A laser welding head needs a piece that holds the fibre's receptacle and the collimating lens in line, one focal length apart, on top of the optics block.

Heights are from the block's top face:
- Block: port M20 x 1, 9 mm deep, over a 15 mm beam way.
- Lens cell: M20 x 1 outside, 9 mm long, the lens's middle 2.5 mm from its lower end; focal length 50 mm. A 2.5 mm ring locks it. The lens should sit about 8 mm up and move by a millimetre either way to set the focus.
- Receptacle: thread M22 x 1, 8 mm long, then a plain body 20.06 mm across down to 28 mm below its flange. The fibre ends 22 mm below that flange.
- A camera 38 mm wide stands 47 mm to one side.

Someone may lean on the fibre with 50 N, 83 mm up. We build 200 heads a year.

The length follows from the optics: lens at 8, plus 50 of focus, plus 22 to the receptacle's flange, makes 80 mm above the shoulder.

Everything is round and on one axis, so it is turned from 6061-T6 bar and anodised. At 30 mm outside it stays 13 mm clear of the camera and keeps 4 mm of wall at the M22 thread. Below that thread the bore is 20.1 mm, which guides the receptacle's 20.06 mm body and so centres the fibre better than a thread would.

The lens thread runs from 4.5 to 20 mm up. Cell and lock ring take 11.5 of those 15.5 mm, so the cell can go 1 mm down and 3 up from its nominal place.

A 50 N push bends the thread relief of the lower spigot, 18.4 outside and 15 inside, with 4,200 N mm; over 341 mm³ that is 12 MPa. The weakest section is just above it: the lens thread's 19 mm drilling ends 1.5 mm above the shoulder, so the spigot hangs on a web of that thickness. Round its 19 mm circle the same moment pulls with up to 4,200 / (π × 9.5²) = 15 N per mm. That is 10 MPa of shear, equivalent to 17 MPa of tension. The web's own bending counts for more: the middle of the spigot's wall, 1.15 mm inside that circle, pulls with up to 4,200 / (π × 8.35²) = 19 N per mm. Times 1.15 mm, and over 1.5² / 6 = 0.375 mm³ per mm of web, that is about 59 MPa. 6061-T6 yields at about 275 MPa, over four times as much.

The model, in CadQuery:

```python
"""Collimator tube."""

import cadquery as cq

OPTIC_THREAD = 20
COLLIMATOR_LONG = 80
LENS_SEAT = 20
FINE = 1  # the pitch of a fine thread


def tapped(z, d, depth):
    """A tapped hole is drawn at its major diameter, and drilled three pitches deeper."""
    face = cq.Workplane("XY", origin=(0, 0, z))
    core = face.circle((d - FINE) / 2).extrude(-(depth + 3 * FINE))
    return face.circle(d / 2).extrude(-depth).union(core)


def spigot(d, long=8):
    """A male thread of 1 mm pitch with its relief, below a shoulder at z = 0."""
    return [(d / 2 - 0.7, -long), (d / 2, 0.7 - long), (d / 2, -2), (d / 2 - 0.8, -2), (d / 2 - 0.8, 0)]


COLLIMATOR = [(7.5, -8), *spigot(OPTIC_THREAD), (14.5, 0), (15, 0.5), (15, COLLIMATOR_LONG - 2), (13, COLLIMATOR_LONG), (10.05, COLLIMATOR_LONG),
              (10.05, LENS_SEAT), (7.5, LENS_SEAT)]

FIBRE_PORT = tapped(COLLIMATOR_LONG, 22, 9)
LENS_THREAD = tapped(LENS_SEAT, OPTIC_THREAD, 15.5)

result = (
    cq.Workplane("XZ")
    .polyline(COLLIMATOR)
    .close()
    .revolve(360, (0, 0), (0, 1))
    .cut(FIBRE_PORT)
    .cut(LENS_THREAD)
)
```
